This post ties a drone's front arm to its fuselage. Take the middle of its foot, on the outer face, as datum.

- Floor plate and deck are 130 mm apart. Each has two M4 clearance holes, 15 mm either side of the middle and 7 mm behind the outer face.
- A 1.2 mm wall lies on the outer face, with the arm's 64 × 50 mm flange outside it. The arm's axis is 26 mm up. Four M4 screws sit 25 mm to each side of that axis and 19 mm above and below it.
- Leads pass through on the axis and need 20 mm.
- A doubler plate takes one M3 screw 58 mm up and 10 mm off the middle, to opposite sides on left and right.

The arm bends the post with 76 N m. There is room 70 mm wide and 20 mm deep. We need 200 a year, left and right together.

The post works as a beam between floor and deck: 76 N m over 130 mm puts about 590 N into each plate.

It is milled from 6061-T6, 64 mm wide and 14 mm thick. The thickness gives the arm's four M4 screws a long thread and leaves metal round the end threads, which are 9 mm deep.

Above the arm the load falls off, so a 48 × 51 mm window with 8 mm corners takes out mass. It leaves two 8 mm legs. At the window's lower edge the stress is 590 × 65.5 / 523 = 74 MPa, well below the yield of about 276 MPa.

There is an M3 hole on both sides of the middle, though each post uses one. Left and right posts are therefore the same piece, with one program and one jig.

The model, in build123d:

```python
"""Front post."""

from build123d import *

PITCH = {3: 0.5, 4: 0.7, 5: 0.8, 6: 1.0}
FLOOR_TOP = 429
POST_H = 130
POST_W = 64
POST_T = 14
POST_SCREW_V = 15
CHEEK_SCREW_H = 58
CHEEK_SCREW_V = 10
LOW_ARM_Z = 455
FLANGE_BOLTS = (25, 19)
WIRE_BORE = 20
UP = (Align.CENTER, Align.CENTER, Align.MIN)
X = Vector(1, 0, 0)
Z = Vector(0, 0, 1)


def four(x, y):
    return [(x, y), (-x, y), (-x, -y), (x, -y)]


def facing(point, way, x_dir=None):
    return Plane(point, x_dir=x_dir, z_dir=way).location


def boss(points, way, d, length, mode=Mode.ADD):
    with Locations(*[facing(p, way) for p in points]):
        Cylinder(d / 2, length, align=UP, mode=mode)


def drill(points, way, d, depth):
    boss(points, way, d, depth, Mode.SUBTRACT)


def tap(points, way, m, depth):
    """Blind tapped holes: the thread, and the core drilled three pitches deeper."""
    drill(points, way, m, depth)
    drill(points, way, m - PITCH[m], depth + 3 * PITCH[m])


def brick(xs, ys, zs, mode=Mode.ADD):
    with Locations((sum(xs) / 2, sum(ys) / 2, sum(zs) / 2)):
        Box(abs(xs[1] - xs[0]), abs(ys[1] - ys[0]), abs(zs[1] - zs[0]), mode=mode)


def rounded(size, r, at=(0, 0), plane=Plane.XY):
    """A sketch of rounded rectangles, at one place or a list of them."""
    with BuildSketch(plane) as sketch:
        with Locations(*(at if isinstance(at, list) else [at])):
            RectangleRounded(*size[:2], r)
    return sketch.sketch


ROOT_BOLTS = four(*FLANGE_BOLTS)

arm_z = LOW_ARM_Z - FLOOR_TOP
with BuildPart() as post:
    brick((-POST_T, 0), (-POST_W / 2, POST_W / 2), (0, POST_H))
    extrude(rounded((48, 51), 8, (0, 90), Plane.YZ), -POST_T, mode=Mode.SUBTRACT)
    drill([(0, 0, arm_z)], -X, WIRE_BORE, POST_T)
    drill([(0, v, arm_z + w) for v, w in ROOT_BOLTS], -X, 4, POST_T)
    drill([(0, v, CHEEK_SCREW_H) for v in (CHEEK_SCREW_V, -CHEEK_SCREW_V)], -X, 3, POST_T)
    for z, way in ((0, Z), (POST_H, -Z)):
        tap([(-POST_T / 2, v, z) for v in (POST_SCREW_V, -POST_SCREW_V)], way, 4, 9)

result = post.part
```
